This wall guides one edge of the strap on a winch drum, and takes 119 N m from the drum's gear into the hub. Zero is the plane of the strap's edge; distances run outward.

- Hub: S355 tube, 19.05 mm across, passing through.
- Gear: hardened, 127 mm across, with a 25 mm bore, inner face at 5.88 mm. It is held by four 6 mm rivets at 40 mm radius, whose heads are 3.6 mm high and 10.5 mm across. It also has four 12 mm holes midway between them.
- Pinion: 36.8 mm across, axis 76.5 mm from the hub's. Its teeth start at 4.4 mm, and a 20 mm boss at 1.4 mm.
- Strap: winds up to 104 mm across.
- Strap anchor: an M6 bolt, 15.0 to 16.3 mm from the axis, 39° from the nearest rivet.

Outdoors, salt water. 50,000 a year.

The wall must reach past a 104 mm roll, so it is 128 mm across and overlaps the pinion. A flat disc against the gear would run into the pinion's teeth. So the middle is pressed outward by 3.6 mm, to 48 mm radius, and the rim stays in the strap's plane. It passes the teeth with 2.1 mm to spare and the boss with 2.5 mm.

The same recess takes the rivet heads, which end level with the rim and can't catch the strap.

The torque goes into the hub through a 2.5 mm fillet on each side, three quarters round: 12.5 kN / 159 mm² = 79 MPa. Hence S355, 2.28 mm thick. It is blanked, pressed, then pierced, so the rivet holes keep their places, and powder coated with the drum.

The anchor bolt has a slot 6.4 mm wide, which lets it move inward until the strap's loop rests on the hub.

CAD program (FreeCAD, mm):

```python
"""Right flange."""

from math import atan2, cos, radians, sin, tan
import FreeCAD as App
import Part
from FreeCAD import Vector

INCH = 25.4

HUB_D = 3 / 4 * INCH
HUB_HOLE = 19.3
FLANGE_D = 128
FLANGE_T = 2.28
RECESS_R, RECESS_DEPTH, RECESS_SLOPE, RECESS_FILLET = 48, 3.6, 6, 4
RIVETS, RIVET_D, RIVET_R, RIVET_PHASE = 4, 6, 40, 156
WINDOW_D, WINDOW_R = 12, 40
STRAP_T = 0.75
ANCHOR_ANGLE = -75
ANCHOR_HOLE = 6.4
ANCHOR_SLIDE = 1.3
ANCHOR_TUBE_D = 3 / 8 * INCH
ANCHOR_R = (HUB_D + ANCHOR_TUBE_D) / 2 + STRAP_T


def recess_section(side):
    """Corner points of one face of the recessed flange."""
    t = side * FLANGE_T
    shift = t * tan(atan2(RECESS_DEPTH, RECESS_SLOPE) / 2)
    return [
        Vector(0, 0, RECESS_DEPTH + t),
        Vector(RECESS_R + shift, 0, RECESS_DEPTH + t),
        Vector(RECESS_R + RECESS_SLOPE + shift, 0, t),
        Vector(FLANGE_D / 2, 0, t),
    ]


def hole_circle(diameter, radius, phase, height):
    """Cylinders evenly spaced around the flange axis."""
    angles = [radians(phase + i * 360 / RIVETS) for i in range(RIVETS)]
    return [
        Part.makeCylinder(diameter / 2, height, Vector(radius * cos(a), radius * sin(a), 0))
        for a in angles
    ]


# Dished disc, with the bends rounded on both faces
points = recess_section(0) + recess_section(1)[::-1]
profile = Part.Face(Part.makePolygon(points + points[:1]))
disc = profile.revolve(Vector(0, 0, 0), Vector(0, 0, 1), 360)
bends = [
    e for e in disc.Edges
    if isinstance(e.Curve, Part.Circle) and e.Curve.Radius < FLANGE_D / 2 - 1
]
disc = disc.makeFillet(RECESS_FILLET + FLANGE_T / 2, bends)

height = RECESS_DEPTH + FLANGE_T

hub_hole = Part.makeCylinder(HUB_HOLE / 2, height)

rivet_holes = hole_circle(RIVET_D + 0.2, RIVET_R, RIVET_PHASE, height)

windows = hole_circle(WINDOW_D, WINDOW_R, RIVET_PHASE + 180 / RIVETS, height)

# Radial slot that lets the anchor slide
r = ANCHOR_HOLE / 2
inner, outer = ANCHOR_R, ANCHOR_R + ANCHOR_SLIDE
slot_wire = Part.Wire([
    Part.LineSegment(Vector(inner, -r, 0), Vector(outer, -r, 0)).toShape(),
    Part.Arc(Vector(outer, -r, 0), Vector(outer + r, 0, 0), Vector(outer, r, 0)).toShape(),
    Part.LineSegment(Vector(outer, r, 0), Vector(inner, r, 0)).toShape(),
    Part.Arc(Vector(inner, r, 0), Vector(inner - r, 0, 0), Vector(inner, -r, 0)).toShape(),
])
anchor_slot = Part.Face(slot_wire).extrude(Vector(0, 0, height))
anchor_slot.rotate(Vector(0, 0, 0), Vector(0, 0, 1), ANCHOR_ANGLE)

result = disc.cut([hub_hole] + rivet_holes + windows + [anchor_slot])
Part.show(result)
```
